Users of a dry bath must see 96 tubes, standing 10 mm above blocks at up to 100 °C, while the lid keeps draughts and fingers off them. The lid rests by its weight on a deck 161 mm wide. From the middle of the tube area at deck level, y back, the deck runs from y −96 to 100, and the tubes fill 130 × 162 mm. Two 3 × 28 mm pins, centred at x ±42, y 96, z 5.5, are fixed in lugs 9 mm wide with a 3.8 mm top radius. At 105° the lid's back rests on deck bars that touch it 12 to 15.3 mm above its rim. One gloved finger opens it, and it must take 20 N at the front edge when open. It may rise 74 mm, carries a 73 × 40 warning label on top and is wiped with ethanol. Output is 1,500 a year.

Seeing the tubes, warm air and knocks together suggest clear polycarbonate, injection moulded.

The hood is 156 × 184 mm and 51 mm high, with 2.5 mm walls drafted 4°. It weighs about 0.17 kg, so lifting the front takes about 0.8 N. A tab 27 mm wide sticks out at the front, and a shallow scoop below it makes room for a fingertip.

At the back, 9.6 mm notches clear the lugs by 0.3 mm a side. Knuckles 9.2 mm wide stand on both sides of each lug, bored 3.4 mm to run freely on the 3 mm pins.

A 20 N push puts some 475 N on the back wall, because the bars touch it only about 8 mm from the hinge line. The wall is therefore 4 mm thick at the rim by each hinge, with two ribs that carry the load upwards. A 75 × 42 mm recess protects the label's edge.

The model, in build123d:

```python
"""Lid, closed. The deck's top lies on z = 136, so heights here are 136 more than those from deck level."""

from functools import cache
from math import radians, tan
from build123d import *

HIGH = (Align.CENTER, Align.CENTER, Align.MAX)


def lean(height, angle):
    return height * tan(radians(angle))


def pairs(*spots):
    """Each spot and its mirror image across the middle."""
    return [(side * x, y) for x, y in spots for side in (-1, 1)]


SHOULDER_Y, SHOULDER_R = (-124, -102), 40  # used only by outlines with a nose; the lid has none
RIB = 1.8
DECK_Z = 136
LID_HALF, LID_FRONT, LID_REAR, LID_BOW, LID_DRAFT = 78, -90, 94, 3.5, 4
LID_WALL, LID_R, LID_REAR_R, LID_EDGE_R = 2.5, 20, 12, 8
CROWN = [(LID_FRONT, 169), (20, 187), (LID_REAR, 182)]
LABEL_W = 73
LABEL_L = 40
LABEL_R = 7
LABEL = Plane((0, 5, 183.5)).rotated((3.5, 0, 0))
TAB_W, TAB_Z, TAB_Y = 27, 156.5, -94
SCOOP_DEPTH, SCOOP_WALL = 2.2, 1.5
HINGE_X = 42
HINGE_Y = LID_REAR + 2
HINGE_Z = 141.5
HINGE_W = 28
LUG_W = 9
KNUCKLE_R = 4
BORE_D, LEAF_T, LEAF_RIB = 3.4, 4, 10


def plan(z, half, front, rear, bow, front_r, rear_r, nose=None):
    """An outline from above with a bowed front; with nose, its front part is narrower."""
    side = [(nose, front + bow), (nose, SHOULDER_Y[0]), (half, SHOULDER_Y[1])] if nose else [(half, front + bow)]
    side.append((half, rear))
    with BuildSketch(Plane.XY.offset(z)) as outline:
        with BuildLine():
            ThreePointArc((-side[0][0], front + bow), (0, front), side[0])
            Polyline(*side, *[(-x, y) for x, y in reversed(side)])
        make_face()
        for (x, y), radius in zip(side, [front_r, SHOULDER_R, SHOULDER_R, rear_r] if nose else [front_r, rear_r]):
            fillet(outline.vertices().filter_by(lambda v: abs(abs(v.X) - x) + abs(v.Y - y) < 0.01), radius)
    return outline.sketch


@cache
def lid_body(wall):
    """The hood as a solid, `wall` inside its outer skin, with the label's recess."""
    with BuildPart() as body:
        sections = [(z, wall + lean(z - DECK_Z, LID_DRAFT)) for z in (DECK_Z - wall, CROWN[1][1] + 3)]
        loft([plan(z, LID_HALF - cut, LID_FRONT + cut, LID_REAR - cut, LID_BOW, LID_R - wall, LID_REAR_R - wall) for z, cut in sections], ruled=True)
        with BuildSketch(Plane.YZ):
            with BuildLine():
                arc = ThreePointArc(*[(y, z - wall) for y, z in CROWN])
                Polyline(arc @ 1, (LID_REAR, 0), (LID_FRONT, 0), arc @ 0)
            make_face()
        extrude(amount=LID_HALF + 5, both=True, mode=Mode.INTERSECT)
        fillet(body.faces().sort_by(Axis.Z)[-1].edges(), LID_EDGE_R - wall)
        with BuildSketch(LABEL.offset(-wall)):
            RectangleRounded(LABEL_W + 2 + wall, LABEL_L + 2 + wall, LABEL_R + 1 + wall / 2)
        extrude(amount=6, taper=-35, mode=Mode.SUBTRACT)
    return body.part


def lid_room():
    """The hollow inside, less the ribbed leaves that carry each hinge's load up the back wall, and the back of the finger scoop."""
    with BuildPart() as room:
        add(lid_body(LID_WALL))
        with BuildSketch(Plane.XY.offset(DECK_Z - LID_WALL)), Locations(*pairs((HINGE_X, LID_REAR))):
            Rectangle(HINGE_W, 2 * LEAF_T)
            with GridLocations(HINGE_W - RIB, 0, 2, 1):
                Rectangle(RIB, 2 * LEAF_RIB)
        extrude(amount=55, taper=-0.5, mode=Mode.SUBTRACT)
        with BuildSketch(Plane.XY.offset(DECK_Z - LID_WALL)), Locations((0, LID_FRONT)):
            RectangleRounded(TAB_W + 2 * LID_WALL, 2 * (SCOOP_DEPTH + SCOOP_WALL), 1)
        extrude(amount=TAB_Z - DECK_Z + 3 * LID_WALL, taper=-0.5, mode=Mode.SUBTRACT)
    return room.part


def lid_tab():
    with BuildPart() as tab:
        with BuildSketch(Plane.XY.offset(TAB_Z)) as outline, Locations((0, TAB_Y)):
            Rectangle(TAB_W, LID_FRONT + LID_WALL - TAB_Y, align=(Align.CENTER, Align.MIN))
            fillet(outline.vertices().group_by(Axis.Y)[0], 2.5)
        extrude(amount=LID_WALL, taper=4)
    return tab.part


def lid_scoop():
    """Room for a fingertip under the tab."""
    with BuildPart() as scoop:
        with BuildSketch(Plane.XY.offset(DECK_Z)), Locations((0, LID_FRONT + SCOOP_DEPTH)):
            Trapezoid(TAB_W + 1, SCOOP_DEPTH, 80, align=(Align.CENTER, Align.MAX))
        extrude(amount=TAB_Z - DECK_Z)
    return scoop.part


def lid_knuckles():
    with BuildPart() as knuckles:
        for x, _ in pairs((HINGE_X + (HINGE_W + LUG_W + 0.6) / 4, 0), (HINGE_X - (HINGE_W + LUG_W + 0.6) / 4, 0)):
            with BuildSketch(Plane.YZ.offset(x)), Locations((HINGE_Y, HINGE_Z)):
                Circle(KNUCKLE_R)
                Rectangle(KNUCKLE_R, 2 * KNUCKLE_R, align=(Align.MAX, Align.CENTER))
                Circle(BORE_D / 2, mode=Mode.SUBTRACT)
            extrude(amount=(HINGE_W - LUG_W - 0.6) / 4, both=True)
    return knuckles.part


def lid_notches():
    """Room in the back wall for the deck's lugs."""
    with BuildPart() as notches:
        with Locations(*[(x, LID_REAR, HINGE_Z + KNUCKLE_R + 0.5) for x in (-HINGE_X, HINGE_X)]):
            Box(LUG_W + 0.6, 10, 11, align=HIGH)
    return notches.part


with BuildPart() as lid:
    add(lid_body(0))
    add([lid_room(), lid_scoop(), lid_notches()], mode=Mode.SUBTRACT)
    add([lid_tab(), lid_knuckles()])

result = lid.part
```
